Needed: 480 a year of the bracket that holds a robot's plastic skirt on its chassis, eight to a robot.

Heights are from the top of the steel base plate; distances are outward from the robot's middle. The plate has an M5 thread at 241 mm and ends at 257. The skirt comes down from above and brings a plastic block, 20 mm wide, whose underside stands 25 mm up. An M4 thread in it opens downward at 270. The skirt's inner face is at 276.7 there. The M4 screw is driven from below, before the belly cover goes on, so keep the space under it free.

Each bracket carries its share of a light skirt. The case that counts is a person leaning on the skirt's edge: 200 N down on one block. A guide pole's sleeve, 18 mm in diameter, stands beside each bracket; its axis is 20.7 mm sideways from the two screws' line, at 244 mm. Dry, indoors.

The two faces are 25 mm apart in height and 29 mm apart outward, so a Z of bent sheet joins them directly. I take 3 mm S235 steel, laser-cut, bent twice and zinc plated.

The foot lies on the base plate with a 5.5 mm hole for its screw. The web rises with its outer face at 256, still over the plate, so a load from above presses the foot down on steel right to the bend. The upper flange runs out to 275, 1.7 mm short of the skirt, with a 4.5 mm hole at 270. Its top is the seat for the block, and its underside is open to the driver.

The strip is 20 mm wide, like the block, and clears the pole's sleeve by 1.7 mm. With 200 N at a lever of 20 mm from where the lower bend starts, the section of 20 × 3 mm sees 200 × 20 / 30 = 133 MPa, well under the yield strength of 235 MPa.

The model, in CadQuery:

```python
"""Skirt lug. z is the height over the floor, with the base plate's top at 59; y is the distance outward from the robot's middle."""

import cadquery as cq

CLEAR = {3: 3.4, 4: 4.5, 5: 5.5, 6: 6.6}
WALL = 3
BELLY_Z = 50
BLOCK = (20, 20)
LUG_AT = (85, 270)
LUG_Z = 84
LUG_WEB, LUG_ENDS, LUG_SCREW_Y = 256, (232, 275), 241
BASE_Z = BELLY_Z + WALL
BASE_T = 6
BASE_TOP = BASE_Z + BASE_T
STEEL_T = 3

rise = LUG_Z - STEEL_T
inner = STEEL_T  # bend radii
outer = inner + STEEL_T

lug = (
    cq.Workplane("YZ")
    .moveTo(LUG_ENDS[0], BASE_TOP)
    .hLineTo(LUG_WEB - outer)
    .tangentArcPoint((outer, outer))
    .vLineTo(rise - inner)
    .tangentArcPoint((inner, inner))
    .hLineTo(LUG_ENDS[1])
    .vLineTo(LUG_Z)
    .hLineTo(LUG_WEB + inner)
    .tangentArcPoint((-outer, -outer))
    .vLineTo(BASE_TOP + outer)
    .tangentArcPoint((-inner, -inner))
    .hLineTo(LUG_ENDS[0])
    .close()
    .extrude(BLOCK[0] / 2, both=True)
)

# Through holes along z
lug = (
    lug.copyWorkplane(cq.Workplane("XY", origin=(0, 0, LUG_Z)))
    .pushPoints([(0, LUG_SCREW_Y)])
    .hole(CLEAR[5])
    .pushPoints([(0, LUG_AT[1])])
    .hole(CLEAR[4])
)

result = lug
```
